Six of these a year form the rigid core of a rover's spring wheels, between the hub's cover disc and twelve springs that carry the tread. From the wheel's middle plane, outboard positive, the cover disc is 193.8 mm across with a 3 mm rim ending at +55 mm; the springs have flat feet 44 mm wide at 105 mm from the axis, every 30°, each clamped by two M4 screws 32 mm apart whose heads lie inside; ring-shaped side walls, 1.5 mm thick with a 208.4 mm bore, stand at ±30.5 mm, the outer one permanent and the inner one removable by six screws on a 218 mm circle. The wheel stands on sand with up to 660 N and drives with up to 150 N m.

Everything on this part is round except the springs' seats, so it is turned from heavy 6061-T6 tube and the flats are milled afterwards. The alloy can be welded to the cover disc and the outer side wall.

Beyond the walls the tube is 2 mm thick, 208 mm outside and 204 mm inside. Only at the outboard end does it thicken inward, round the cover disc, which lies in a 194 mm recess. The outer edge there has a 5 mm radius, so the metal beside the disc's rim narrows from 6.6 mm at the recess's floor to 1.5 mm at the face. Between the walls the outside grows to 211 mm, and there the twelve flats are cut at 105 mm from the axis. Each is about 20 mm wide and leaves 3 mm of metal under the spring's foot. The open bore lets a key reach the M4 heads.

The step at +30.5 mm locates the outer side wall for welding. At -30.5 mm a 226 mm collar, 6 mm thick, has the six M3 threads for the removable wall. A small lip behind the cover disc sets its depth, so the disc sits square before it is welded.

CAD program (OpenSCAD, mm):

```openscad
// Drum.

$fn = 96;

LEAD = 0.5;
GROUSERS = 12;
RIVET_SPAN = 32;
RIVET_HOLE_D = 4.5;  // ISO 273
SPRINGS = GROUSERS;
SPRING_FLAT = 7;
DRUM_LAND_D = 211;
DRUM_D = 208;
DRUM_SEAT_D = 210;
DRUM_BORE = 204;
DRUM_BACK = -42;
DRUM_FACE = 55;
DRUM_EDGE = 5;
DRUM_LIP_D = 186;
DRUM_LIP_Z = 49;
DRUM_LIP_R = 3;
DRUM_COLLAR_D = 226;
DRUM_COLLAR_T = 6;
COVER_D = 194;
COVER_RIM_T = 3;
WALL_T = 1.5;
WALL_Z = 32;
WALL_PCD = 218;
WALL_SCREWS = 6;
WALL_SCREW_HOLE_D = 3;

shoulder = WALL_Z - WALL_T;
collar_top = DRUM_COLLAR_T - shoulder;
eps = 0.01;

// Points on an arc about (x, y), from angle a to angle b.
function arc(x, y, r, a, b, steps = 24) =
    [for (i = [0:steps]) let (t = a + (b - a) * i / steps) [x + r * cos(t), y + r * sin(t)]];

// Copies on a bolt circle, x outward.
module ring(d, count) {
    for (k = [0:count - 1])
        rotate([0, 0, 360 * k / count]) translate([d / 2, 0, 0]) children();
}

// The half section of the drum.
module section() {
    polygon(concat(
        [
            [DRUM_BORE / 2, DRUM_BACK + LEAD],
            [DRUM_BORE / 2 + LEAD, DRUM_BACK],
            [DRUM_D / 2 - 1, DRUM_BACK],
            [DRUM_D / 2, DRUM_BACK + 1],
            [DRUM_D / 2, -shoulder],
            [DRUM_COLLAR_D / 2 - LEAD, -shoulder],
            [DRUM_COLLAR_D / 2, -shoulder + LEAD],
            [DRUM_COLLAR_D / 2, collar_top - LEAD],
            [DRUM_COLLAR_D / 2 - LEAD, collar_top],
            [DRUM_LAND_D / 2, collar_top],
            [DRUM_LAND_D / 2, shoulder],
            [DRUM_D / 2, shoulder]
        ],
        arc(DRUM_D / 2 - DRUM_EDGE, DRUM_FACE - DRUM_EDGE, DRUM_EDGE, 0, 90),
        [
            [COVER_D / 2 + LEAD, DRUM_FACE],
            [COVER_D / 2, DRUM_FACE - LEAD],
            [COVER_D / 2, DRUM_FACE - COVER_RIM_T],
            [DRUM_LIP_D / 2, DRUM_FACE - COVER_RIM_T],
            [DRUM_LIP_D / 2, DRUM_LIP_Z]
        ],
        arc(DRUM_BORE / 2 - DRUM_LIP_R, DRUM_LIP_Z - DRUM_LIP_R, DRUM_LIP_R, 90, 0)
    ));
}

module drum() {
    difference() {
        rotate_extrude($fn = 360) section();

        // Flat seats for the springs.
        ring(DRUM_SEAT_D, SPRINGS)
            translate([0, -2 * SPRING_FLAT, collar_top])
                cube([1, 4 * SPRING_FLAT, shoulder - collar_top + eps]);

        // Rivet holes.
        ring(DRUM_SEAT_D, GROUSERS)
            for (s = [-1, 1])
                translate([-8, 0, s * RIVET_SPAN / 2])
                    rotate([0, 90, 0]) cylinder(d = RIVET_HOLE_D, h = 8 + eps);

        // Wall screw holes through the collar.
        ring(WALL_PCD, WALL_SCREWS)
            translate([0, 0, -shoulder - eps])
                cylinder(d = WALL_SCREW_HOLE_D, h = DRUM_COLLAR_T + 2 * eps);
    }
}

drum();
```
